- Right-hand cover of a wall-hung servo drive. It keeps fingers from a fan and 310 V parts and lets cooling air through.
- x right from the drive's middle, y back from the front, z up.
- Front panel: 50 x 160 mm, ends at y = 20; outsides flush. Its 7 mm snap tongues need openings at x = 15.5, y = 23.8 to 25.9, top and bottom.
- Metal chassis: ledges at z = 2.3 and 157.7 with 0.8 mm hooks, x = 7.5 to 10.5, y = 27.5 to 31.5 and 61.5 to 72. Its bare edge ends at x = 5, but at 1.5 for y = 59 to 77 and at -2 behind y = 116. Back plate at y = 202, with windows at x = 13 to 18.2, z = 17.8 to 28.2 and 131.8 to 142.2.
- Fan: 57 mm opening at y = 153.5, z = 78.5, outer face x = 20, draws air in. Fins send it out up and down, y = 125 to 182.
- An M4 wall screw with 9 mm washer at x = 20.5, z = 154.5 is turned from the front, cover on.
- 10,000 a year.

The cover needs snaps, a grille and flame resistance near live parts, so it is moulded in PC-ABS V0 with 2 mm walls and 0.5 degrees of draft.

Windows in top and bottom drop over the chassis hooks, and two barbed tongues enter the back plate. No screws are needed. The free edge follows the chassis strip with 0.1 mm of play.

The grille has four ring slots 5.1 mm wide, too narrow for a finger. Ribs 2 mm high stiffen the spokes behind and stay 1 mm off the fan's frame.

Eight slots at 9 mm pitch, top and bottom, span the whole width of the fins' outlet. They cut through the outer edge, so the cavity's own steel forms them without slides.

A hollow along the upper rear edge grows to 10.5 mm. It clears the washer and lets a driver, tilted about 5 degrees, reach the screw. A shallower one runs along the bottom.

CAD program (CadQuery, mm):

```python
"""Right shell."""

import math
import cadquery as cq

DRIVE_W, DRIVE_H, DRIVE_L = 50, 160, 205
SIDE, WALL, DRAFT, PLAY = DRIVE_W / 2, 2, 0.5, 0.1
SHUT_OFF, INSIDE_R = 3, WALL / 2  # draft where steel shuts on steel; radius between walls
PANEL_L, SHELL_END = 20, 201.3
PLATE_X1, BACK_T = -2, 3
STRIP_X, STRIP_END, STRIP_NECK_X, STRIP_NECK = 5, 112, 1.5, (59, 77)  # the chassis' edge shows between the shells
LUGS = ((7.5, 10.5, 27.5, 31.5), (7.5, 10.5, 61.5, 72))  # x0, x1, y0, y1 of the shells' catches
BARB = 0.8
WINDOW_PLAY = 0.2
REAR_CATCH_X, REAR_CATCHES = (14, 18), ((18, 28), (132, 142))  # x0, x1; z0, z1 of each
FAN_AT = (153.5, 78.5)
FAN_S = 60
GRILLE_RINGS, GRILLE_SLOT, GRILLE_SPOKE = (8.5, 15.6, 22.7, 29.8), 5.1, 2
SPOKE_RIB = (1.4, 2, 37)  # width, height and reach of the ribs behind the grille's spokes
VENT_FIRST, VENT_PITCH, VENTS, VENT_W, VENT_X, VENT_SILL = 122, 9, 8, 6.6, 0.5, 0.3  # the slots narrow inward, and end just short of the hollow's floor
SCOOP_R = 6  # the hollows along the shells' rear edges: the top one leads the driver to an M4 mounting screw and clears its washer
TOP_SCOOP, BOTTOM_SCOOP = (94, 158, 10.5), (96, 170, 7.8)  # where it starts, where it is full, its size
END_CATCH_X = 15.5
END_CATCH_Y = 23.8
CATCH_W = 7
CATCH_L = 2.1
TONGUE_T = 1.4


def block(x0, x1, y0, y1, z0, z1):
    return cq.Workplane("XY", origin=(x0, y0, z0)).box(x1 - x0, y1 - y0, z1 - z0, centered=False)


def drafted(x0, x1, y0, y1, z0, z1, draft):
    """A rectangle at x0 drawn out to x1, narrowing by the draft angle."""
    plane = cq.Plane(
        origin=(x0, (y0 + y1) / 2, (z0 + z1) / 2),
        xDir=(0, 1, 0),
        normal=(1 if x1 > x0 else -1, 0, 0),
    )
    return cq.Workplane(plane).rect(y1 - y0, z1 - z0).extrude(abs(x1 - x0), taper=draft)


BACK_Y = DRIVE_L - BACK_T
SHELL_Y = PANEL_L + PLAY
SHELL_ROOT = 6  # a shell's faces are drafted from this far beyond the drive's middle
RIGHT_SCOOPS = ((TOP_SCOOP, DRIVE_H, -1), (BOTTOM_SCOOP, 0, 1))  # sizes, the edge's z, the way inward


def scoop_size(sizes, y):
    start, full, size = sizes
    faded = SCOOP_R * (1 - math.sqrt(0.5))  # at this size it only touches the edge
    return faded + (size - faded) * min((y - start) / (full - start), 1)


def scoop(sizes, z, way, inset):
    """A hollow along a shell's rear edge: a rounded notch that fades out toward the front."""
    (start, full, size), reach = sizes, 20
    x, ledge = SIDE - size - inset, z + way * (size + inset)
    out, beyond = x + reach, ledge - way * reach
    slope = math.radians(1)
    run = (SCOOP_R + inset) / math.tan((math.pi / 2 + slope) / 2)  # from the corner to where its rounding ends
    section = cq.Face.makeFromWires(
        cq.Workplane("XZ", origin=(0, full, 0))
        .moveTo(x, ledge - way * run)
        .lineTo(x, beyond)
        .lineTo(out, beyond)
        .lineTo(out, ledge + way * reach * math.tan(slope))
        .lineTo(x + run * math.cos(slope), ledge + way * run * math.sin(slope))
        .tangentArcPoint((x, ledge - way * run), relative=False)
        .close()
        .val()
    )
    fade = size - scoop_size(sizes, start - reach)
    return cq.Workplane().newObject([
        cq.Solid.extrudeLinear(section, cq.Vector(0, DRIVE_L + reach - full, 0)),
        cq.Solid.extrudeLinear(section, cq.Vector(fade, start - reach - full, -way * fade)),
    ])


def shell_body(inset):
    """A shell's outside (inset 0), or what lies that far inside it."""
    front, rear = (SHELL_Y, SHELL_END) if not inset else (SHELL_Y - 5, SHELL_END + 5)
    body = drafted(-SHELL_ROOT, SIDE - inset, front, rear, inset, DRIVE_H - inset, DRAFT)
    if inset < WALL:
        body = body.faces(">X").edges("|Y").fillet(1.2 - inset / 2)
    for sizes, z, way in RIGHT_SCOOPS:
        body = body.cut(scoop(sizes, z, way, inset))
    if inset == WALL:
        body = body.faces(">X").edges("not |Z").fillet(INSIDE_R)
    return body


def catch_windows():
    """x0, x1, y0, y1 of the windows in a shell's top and bottom."""
    windows = [(x0 - WINDOW_PLAY / 2, x1 + 1, y0 - WINDOW_PLAY, y1 + WINDOW_PLAY) for x0, x1, y0, y1 in LUGS]
    windows.append((END_CATCH_X - CATCH_W / 2 - WINDOW_PLAY, END_CATCH_X + CATCH_W / 2 + WINDOW_PLAY, END_CATCH_Y - PLAY, END_CATCH_Y + CATCH_L + WINDOW_PLAY))
    return windows


def beyond_edge(reach):
    """All that lies past a shell's free edge, which follows the chassis' bare strip."""
    wide, neck, rear = STRIP_X + PLAY, STRIP_NECK_X + PLAY, PLATE_X1 + PLAY
    points = [
        (-reach, -reach),
        (wide, -reach),
        (wide, STRIP_NECK[0] - 1),
        (neck, STRIP_NECK[0] + PLAY),
        (neck, STRIP_NECK[1] - PLAY),
        (wide, STRIP_NECK[1] + 1),
        (wide, STRIP_END + PLAY),
        (rear, STRIP_END + 4 + PLAY),
        (rear, DRIVE_L + reach),
        (-reach, DRIVE_L + reach),
    ]
    return cq.Workplane("XY", origin=(0, 0, -reach)).polyline(points).close().extrude(DRIVE_H + 2 * reach)


def shell_blank():
    (x0, x1), tongue = REAR_CATCH_X, SHELL_END - 0.3
    shell = shell_body(0).cut(shell_body(WALL)).cut(beyond_edge(SIDE))
    for window in catch_windows():
        for z in (0, DRIVE_H):
            shell = shell.cut(block(*window, z - WALL - 1, z + WALL + 1))
    for z0, z1 in REAR_CATCHES:  # catches in the chassis' back plate
        shell = shell.union(drafted(SIDE - 1, x0 - 1, tongue - TONGUE_T - 0.2, tongue, z0 - 2, z1 + 2, DRAFT))
        barb = (
            cq.Workplane("XY", origin=(0, 0, z0))
            .polyline([(x1, tongue - 0.5), (x1, BACK_Y + BARB - 0.1), (x1 - 1, BACK_Y + BARB - 0.1), (x0, tongue - 0.5)])
            .close()
            .extrude(z1 - z0)
        )
        shell = shell.union(barb)
    return shell


def vent_slots():
    """The slots run from the chassis out through the hollow edge, top and bottom."""
    slots = []
    for y in (VENT_FIRST + k * VENT_PITCH for k in range(VENTS)):
        for sizes, z, way in RIGHT_SCOOPS:
            deep = max(scoop_size(sizes, y - VENT_W / 2) - VENT_SILL, WALL + 1.6)
            z0, z1 = sorted((z - 3 * way, z + way * deep))
            slots.append(drafted(SIDE + 1, VENT_X, y - VENT_W / 2, y + VENT_W / 2, z0, z1, SHUT_OFF))
    return slots


shell = shell_blank()
for slot in vent_slots():
    shell = shell.cut(slot)

grille = cq.Sketch()
for r in GRILLE_RINGS[::-1]:
    grille = grille.circle(r + GRILLE_SLOT / 2).circle(r - GRILLE_SLOT / 2, mode="s")
grille = grille.rect(2 * FAN_S, GRILLE_SPOKE, mode="s").rect(GRILLE_SPOKE, 2 * FAN_S, mode="s")
shell = shell.cut(cq.Workplane("YZ", origin=(SIDE - WALL, *FAN_AT)).placeSketch(grille).extrude(WALL))

(y, z), (wide, high, reach) = FAN_AT, SPOKE_RIB
for a, b in ((wide / 2, reach), (reach, wide / 2)):
    shell = shell.union(drafted(SIDE - WALL, SIDE - WALL - high, y - a, y + a, z - b, z + b, 1))

result = shell
```
